- Closes a servo motor's rear and holds bearing, resolver and connectors.
- Datum: front joint face and axis, rearward.
- Frame: bore 95.3 mm, 2.3 deep; 3.3 mm hole for a 3 mm dowel, 8 deep, at x -28.9, y 46. M5 tie screws at x ±46, y ±28.7, outside the joint's O-ring; their copper sealing washers seat at 36.3.
- Windings reach 16.7, within radius 42.5. Their two plugs, 18 x 9.5 and 4 x 9.5 mm, pass rearward.
- Bearing: 35 x 11, from 18. It slides, but its race mustn't turn; a spring 5 mm long behind it pushes with 120 N. Radial load 136 N.
- Resolver: pilot 50.8, flange seat at 40, back at 63.8, turned by hand to set it.
- Shaft: 19 across with its spacer, between bearing and resolver; ends at 81.8.
- Two receptacles on top: 38.1 square, screws 29.36 apart, barrels 28.6; centres at 54, 22.8 each side.
- M4 points at 68 for an earth lug and two brackets.
- Room: 125 wide, 115 long.
- IP65. 3,000 yearly.

Two rooms, a bearing hub and a connector box in one sealed piece call for a casting. At 3,000 a year a gravity die in A356 pays, and the fits are machined.

A wall from 34 to 37.5 mm divides windings from resolver. The bearing's hub stands forward from it, braced by three ribs. The seat is 35.01 mm, so the race slides. A 37.65 mm groove at its middle takes a 1.5 mm O-ring, squeezed 12%, which stops the race from turning. The wall's front face backs the spring.

Two windows, 11 mm wide and 27 and 12 mm long, let the plugs through. Their edges are rounded to protect the leads.

Behind 33 mm the top widens to about 95 mm, because the receptacles span 83.7 mm. Their screw holes are blind, so water can't follow the threads. The rear is left open for a cover, which gives access to resolver and tie screws.

The part in CadQuery (millimetres):

```python
"""Rear housing."""

import math
import cadquery as cq

half = 54
flat = 33.4  # half the width of each flat
notch_r = 11
edge_r = 0.8
housing_len = 120.7
rear_len = 85.3
stock = 1  # on faces that are machined
outer_draft = 0.6
inner_draft = 2
room_draft = 1.2
core_draft = 3.5  # on short cores and ribs
cast_fillet = 1.5
rib_t = 4
bore_d = 95
register_stock = 0.3
rear_register_d = bore_d + register_stock
spigot_play = 0.02
rear_spigot_d = rear_register_d - spigot_play
spigot_h = 2.5
rear_room_r = 45.5
lead_in = 0.5
joint_groove_d = 97.8  # its middle line
joint_groove_w = 2
joint_groove_depth = 1.15
tie_x, tie_y = 46, 28.7
tie_spots = [(i * tie_x, j * tie_y) for i in (1, -1) for j in (1, -1)]
tie_hole_d = 5.5
tie_len = 170
tie_grip = 12
tie_washer_t = 1
dowel_d = 3  # the dowels clock the castings; the spigots centre them, and the clamped faces carry the torque
dowel_len = 12
dowel_x, dowel_y = flat - 1.5 * dowel_d, 46  # where the frame's wall is broad, beside its fins
rear_dowel = (-dowel_x, dowel_y)
dowel_press_d = dowel_d - 0.02
ream_stock = 0.2
clamp_tap = (3, 0.5, 12.2, 13.2)
cover_tap = (3, 0.5, 7.5, 9.5)
post_tap = (4, 0.7, 8.5, 10.5)
socket_tap = (2.5, 0.45, 4.4, 5.2)  # blind, so no water follows the screws in
step_from, step_to = 22, 26
rear_flat = 36.5
rear_notch_r = 9
box_from, box_to = 27.5, 33.3
box_half = 47.3
box_top = 57.5
box_root_r = 3
box_edge_r = 1.5
seat_top = 58.5
seat_size = (86, 41)
rear_bearing = (15, 35, 11, 21.4)  # 6202
rear_bearing_z = 18
rear_hub_z = rear_bearing_z - 0.5
rear_hub_d = 44
rear_seat_d = rear_bearing[1] + 0.01  # the outer race slides
grip_groove_d, grip_groove_w = 37.65, 2  # its O-ring is squeezed 12% and greased, and drags with 30 N at most
grip_z = rear_bearing_z + rear_bearing[2] / 2
wall_from, wall_to = 34, 37.5
wall_hole_d = 27
rear_rib_z = 30
window_r, window_w, window_edge_r = 35.3, 11, 1  # openings with round edges, through which the leads' plugs pass
signal_window, power_window = (60, 12), (270, 27)  # angle and length
tie_seat_z = tie_len - tie_grip - tie_washer_t - housing_len
tie_spot_face_d = 9.4
room_half, room_flat, room_box_half, room_top = 51, 33.6, 44, 50.5  # at its floor
cover_boss_w, cover_boss_h = 12, 8.5
cover_screw_r, cover_screw_y, cover_screw_top = 48.5, 16, 50
cover_spots = [(0, cover_screw_top), (0, -cover_screw_r)]
cover_spots += [(i * cover_screw_r, j * cover_screw_y) for i in (1, -1) for j in (1, -1)]
earth_post, signal_post, power_post = (-45.5, 0, 180), (45.5, 0, 0), (-18, -45.5, 270)
posts = (earth_post, signal_post, power_post)
post_d, post_z, post_face_d = 8.6, 68, 10
resolver_z = 40
resolver_seat_d = 50.8
resolver_seat_depth = 2
resolver_ring_d = 56
clamp_angles, clamp_r = (90, 210, 330), 30
clamp_boss_d, clamp_boss_z = 8.5, 29
socket_z = 54
socket_x = 22.8
socket_holes = 29.36
socket_port_d = 29.5
socket_corners = [(i * socket_holes / 2, j * socket_holes / 2) for i in (1, -1) for j in (1, -1)]
socket_screw_spots = [(i * socket_x + x, socket_z + z) for i in (1, -1) for x, z in socket_corners]


def polar(r, angle):
    return r * math.cos(math.radians(angle)), r * math.sin(math.radians(angle))


def rise(length, angle):
    return length * math.tan(math.radians(angle))


clamp_spots = [polar(clamp_r, a) for a in clamp_angles]


def rounded(corners, z=0, plane="XY"):
    """A closed outline at height z over the plane, inside the corners (x, y, radius)."""
    path = cq.Workplane(plane).workplane(offset=z)
    for i, (x, y, r) in enumerate(corners):
        corner = cq.Vector(x, y)
        back = (cq.Vector(*corners[i - 1][:2]) - corner).normalized()
        ahead = (cq.Vector(*corners[(i + 1) % len(corners)][:2]) - corner).normalized()
        bend = back.getAngle(ahead) / 2
        start = corner + back * (r / math.tan(bend))
        path = path.lineTo(start.x, start.y) if i else path.moveTo(start.x, start.y)
        if r:
            middle = corner + (back + ahead).normalized() * (r / math.sin(bend) - r)
            end = corner + ahead * (r / math.tan(bend))
            path = path.threePointArc((middle.x, middle.y), (end.x, end.y))
    return path.close()


def turned(points):
    """A round feature, from its half section (radius, z)."""
    return cq.Workplane("XZ").polyline(points).close().revolve()


def frame_corners(grow=0, side=flat, notch=notch_r, top=None, top_notch=None, height=None, top_edge=edge_r):
    """The notched square, grown by its draft; the upper flat may be wider and higher."""
    h, s, t = half + grow, side + grow, (top or side) + grow
    right = [(s, -h, edge_r), (s, -s, notch - grow), (h, -s, edge_r), (h, s, edge_r),
             (t, s, (top_notch or notch) - grow), (t, height or h, top_edge)]
    return right + [(-x, y, r) for x, y, r in reversed(right)]


def pin(d, z0, z1, taper):
    """A boss or core that is d across at z0 and narrows toward z1."""
    return turned([(0, z0), (d / 2, z0), (d / 2 - rise(abs(z1 - z0), taper), z1), (0, z1)])


def footed(root, tip, z0, z1):
    """The half section of a cast rib or boss that stands on z0, with a fillet at its foot."""
    way = math.copysign(1, z1 - z0)
    foot, sunk, under = root + cast_fillet + 0.2, z0 - 0.1 * way, z0 - 0.5 * way
    return [(0, under, 0), (foot, under, 0), (foot, sunk, 0), (root, sunk, cast_fillet), (tip, z1, 0), (0, z1, 0)]


def boss(d, z0, z1, taper):
    return rounded(footed(d / 2, d / 2 - rise(abs(z1 - z0), taper), z0, z1), plane="XZ").revolve()


def rib(r0, r1, z0, z1):
    """A drafted rib along the x axis that stands on z0 and ends at z1."""
    right = footed(rib_t / 2 + rise(abs(z1 - z0), core_draft), rib_t / 2, z0, z1)[1:-1]
    corners = right + [(-x, y, r) for x, y, r in reversed(right)]
    return rounded(corners, r0, "YZ").extrude(r1 - r0)


def tapped(d, pitch, thread, drilled):
    """A tapped hole, going down from z = 0."""
    core = (d - pitch) / 2
    return turned([(0, 0), (d / 2, 0), (d / 2, -thread), (core, -thread), (core, -drilled),
                   (0, -drilled - rise(core, 31))])


def dowel_hole(d=dowel_press_d, depth=dowel_len / 2):
    """Drilled and reamed, going down from z = 0; the dowel stops on the end of the reamed part."""
    r, drill_r = d / 2, (round(d) - ream_stock) / 2
    return turned([(0, 0), (r + 0.3, 0), (r, -0.3), (r, -depth), (drill_r, -depth), (drill_r, -depth - 1),
                   (0, -depth - 1 - rise(drill_r, 31))])


def cast_spigot(d, z, way):
    """A spigot as cast, on the face at z."""
    r = d / 2 + stock
    return turned([(x, z + way * h) for x, h in ((0, 0), (r + 1.2, 0), (r + 0.45, 0.35), (r + 0.15, 1.1), (r, spigot_h), (0, spigot_h))])


def joint_cut(d, room_r, z, way):
    """What is cut from a casting at a housing joint: face, spigot, lead-in and O-ring groove."""
    r, g, w = d / 2, joint_groove_d / 2, joint_groove_w / 2
    points = [(room_r - 1, spigot_h), (r - lead_in, spigot_h), (r, spigot_h - lead_in), (r, 0), (g - w, 0),
              (g - w, -joint_groove_depth), (g + w, -joint_groove_depth), (g + w, 0), (70, 0), (70, 6), (room_r - 1, 6)]
    return turned([(x, z + way * h) for x, h in points])


def rear_corners(z):
    """The rear housing's outline at z: first the frame's section, then wider, then with the connector box."""
    grow = rise(z, outer_draft)
    if z <= step_from:
        return frame_corners(grow)
    if z <= box_from:
        return frame_corners(grow, rear_flat, rear_notch_r)
    return frame_corners(grow, rear_flat, rear_notch_r, box_half, box_root_r, box_top, box_edge_r)


def rear_blend(z0, z1):
    """The sections of a step in the rear housing, which leaves one outline and meets the next without an edge."""
    sections = []
    for f in (0, 0.1, 0.3, 0.5, 0.7, 0.9, 1):
        eased = f * f * (3 - 2 * f)
        corners = [tuple(a + eased * (b - a) for a, b in zip(*pair)) for pair in zip(rear_corners(z0), rear_corners(z1))]
        sections.append(rounded(corners, z0 + f * (z1 - z0)).val())
    return sections


def room_corners(z):
    """The resolver's room at z, with the bosses for the cover's screws."""
    g = rise(z - wall_to, room_draft)
    h, f, b, t = room_half + g, room_flat + g, room_box_half + g, room_top + g
    w, tip = cover_boss_w / 2 - g, room_half - cover_boss_h + g
    top_tip, root, nose = cover_screw_top - cover_boss_w / 2 + g, 2 + g, 4 - g
    right = [(w, -tip, nose), (w, -h, root), (f, -h, 3 + g), (f, -f, 12 - g), (h, -f, 3 + g)]
    for y in (-cover_screw_y, cover_screw_y):
        right += [(h, y - w, root), (tip, y - w, nose), (tip, y + w, nose), (h, y + w, root)]
    right += [(h, f, 3 + g), (b, f, 3.5 - g), (b, t, 3 + g), (w, t, root), (w, top_tip, nose)]
    return right + [(-x, y, r) for x, y, r in reversed(right)]


def resolver_room():
    sections = [rounded(room_corners(z), z).val() for z in (wall_to, rear_len + stock)]
    room = cq.Workplane(obj=cq.Solid.makeLoft(sections, True))
    return room.faces("<Z").edges().fillet(cast_fillet)


def socket_port(x):
    """The cored hole under a receptacle."""
    port = pin(socket_port_d + 0.5, seat_top + stock, room_top - 2, core_draft)
    return port.rotate((0, 0, 0), (1, 0, 0), -90).translate((x, 0, socket_z))


def window(angle, length):
    """What is cored from the bearing wall for a lead."""
    wall, e = wall_to - wall_from, window_edge_r
    base = (window_r, 0, wall_from)
    opening = cq.Workplane("XY", origin=base).slot2D(length + 2 * e + 0.1, window_w + 2 * e + 0.1, 90).extrude(wall)
    x, y = (window_w + e) / 2, (length + e) / 2
    inner = cq.selectors.BoxSelector((window_r - x, -y, wall_from - 1), (window_r + x, y, wall_to + 1), boundingbox=True)
    rim = (
        cq.Workplane("XY", origin=base)
        .slot2D(length + 4 * e, window_w + 4 * e, 90)
        .slot2D(length, window_w, 90)
        .extrude(wall)
        .faces("|Z")
        .edges(inner)
        .fillet(e)
    )
    return opening.cut(rim).rotate((0, 0, 0), (0, 0, 1), angle)


def post(x, y, way):
    """A rib on a wall of the resolver's room, with a round nose."""
    sections = []
    for z in (wall_to, post_z + stock):
        grow = rise(post_z + stock - z, room_draft)
        r, end = post_d / 2 + grow, room_half + 1.5 - max(abs(x), abs(y)) + grow
        section = (
            cq.Workplane("XY", origin=(0, 0, z))
            .moveTo(0, -r)
            .lineTo(end, -r)
            .lineTo(end, r)
            .lineTo(0, r)
            .threePointArc((-r, 0), (0, -r))
            .close()
        )
        sections.append(section.val())
    body = cq.Workplane(obj=cq.Solid.makeLoft(sections, True))
    return body.rotate((0, 0, 0), (0, 0, 1), way).translate((x, y, 0))


def rear_housing_casting():
    spigot_end, hub_end, end = -spigot_h - stock, rear_hub_z - stock, rear_len + stock
    room_floor_r = rear_room_r - rise(wall_from - spigot_end, inner_draft)
    hub_r, seat_r, hole_r = rear_hub_d / 2, rear_seat_d / 2 - stock, wall_hole_d / 2 - stock
    stretches = [
        cq.Solid.makeLoft([rounded(rear_corners(z), z).val() for z in stretch], True)
        for stretch in ((-stock, step_from), (step_to, box_from), (box_to, end))
    ]
    stretches.append(cq.Solid.makeLoft(rear_blend(step_from, step_to)))
    stretches.append(cq.Solid.makeLoft(rear_blend(box_from, box_to)))
    casting = cq.Workplane().add(stretches).combine()
    casting = casting.union(cast_spigot(rear_spigot_d, -stock, -1))
    # Raised seat for the two receptacles
    seat = (
        cq.Workplane(cq.Plane(origin=(0, box_top, socket_z), xDir=(1, 0, 0), normal=(0, 1, 0)))
        .placeSketch(cq.Sketch().rect(*seat_size).vertices().fillet(4))
        .extrude(seat_top + stock - box_top, taper=10)
    )
    casting = casting.union(seat)
    # Room for the end turns and leads, round the bearing's hub
    room = [(0, spigot_end, 0), (rear_room_r, spigot_end, 0), (room_floor_r, wall_from, cast_fillet),
            (hub_r + rise(wall_from - hub_end, 2), wall_from, cast_fillet), (hub_r, hub_end, 0), (seat_r, hub_end, 0),
            (seat_r - 0.6, wall_from - stock, 0.8), (0, wall_from - stock, 0)]
    casting = casting.cut(rounded(room, plane="XZ").revolve())
    for angle in clamp_angles:
        casting = casting.union(rib(hub_r - 1, rear_room_r, wall_from, rear_rib_z).rotate((0, 0, 0), (0, 0, 1), angle))
    # Resolver's room, with the seat ring, the clamps' bosses and the posts
    casting = casting.cut(resolver_room())
    casting = casting.union(turned([(resolver_seat_d / 2 - stock - 0.4, wall_to), (resolver_ring_d / 2 + 0.3, wall_to),
                                    (resolver_ring_d / 2, resolver_z + stock), (resolver_seat_d / 2 - stock, resolver_z + stock)]))
    for x, y in clamp_spots:
        casting = casting.union(pin(clamp_boss_d, wall_to, resolver_z + stock, core_draft).translate((x, y, 0)))
        casting = casting.union(boss(clamp_boss_d, wall_from, clamp_boss_z, inner_draft).translate((x, y, 0)))
    for spot in posts:
        casting = casting.union(post(*spot))
    # Cored holes: for the shaft, the leads and the receptacles
    casting = casting.cut(pin(2 * hole_r, wall_to, wall_from - stock, core_draft))
    casting = casting.cut(window(*signal_window)).cut(window(*power_window))
    return casting.cut(socket_port(socket_x)).cut(socket_port(-socket_x))


seat_r, groove_out, hole_r, pilot_r = rear_seat_d / 2, grip_groove_d / 2, wall_hole_d / 2, resolver_seat_d / 2
g0, g1, floor = grip_z - grip_groove_w / 2, grip_z + grip_groove_w / 2, resolver_z - resolver_seat_depth
housing = rear_housing_casting().cut(joint_cut(rear_spigot_d, rear_room_r, 0, -1))
# Bearing seat with its O-ring groove, and the size 21 resolver's seat
housing = housing.cut(turned([
    (0, rear_hub_z - 2), (23, rear_hub_z - 2), (23, rear_hub_z), (seat_r + lead_in, rear_hub_z), (seat_r, rear_hub_z + lead_in),
    (seat_r, g0), (groove_out, g0), (groove_out, g1), (seat_r, g1), (seat_r, wall_from), (hole_r, wall_from),
    (hole_r, floor), (pilot_r, floor), (pilot_r, resolver_z - 0.3), (pilot_r + 0.3, resolver_z),
    (35, resolver_z), (35, resolver_z + 2), (0, resolver_z + 2)]))
# The rear face and the receptacles' seat are machined flat
housing = housing.intersect(cq.Workplane("XY").box(200, 2 * seat_top, 2 * rear_len))
housing = housing.cut(
    cq.Workplane("XY", origin=(0, 0, tie_seat_z)).pushPoints(tie_spots).circle(tie_spot_face_d / 2).extrude(5)
)
housing = housing.cut(cq.Workplane("XY").pushPoints(tie_spots).circle(tie_hole_d / 2).extrude(wall_to))
housing = housing.cut(dowel_hole().rotate((0, 0, 0), (1, 0, 0), 180).translate((*rear_dowel, 0)))
for x, y in clamp_spots:
    housing = housing.cut(tapped(*clamp_tap).translate((x, y, resolver_z)))
for x, y in cover_spots:
    housing = housing.cut(tapped(*cover_tap).translate((x, y, rear_len)))
for x, y, _ in posts:
    housing = housing.cut(cq.Workplane("XY", origin=(x, y, post_z)).circle(post_face_d / 2).extrude(2))  # bare spot faces
    housing = housing.cut(tapped(*post_tap).translate((x, y, post_z)))
for x, z in socket_screw_spots:
    housing = housing.cut(tapped(*socket_tap).rotate((0, 0, 0), (1, 0, 0), -90).translate((x, seat_top, z)))

result = housing
```
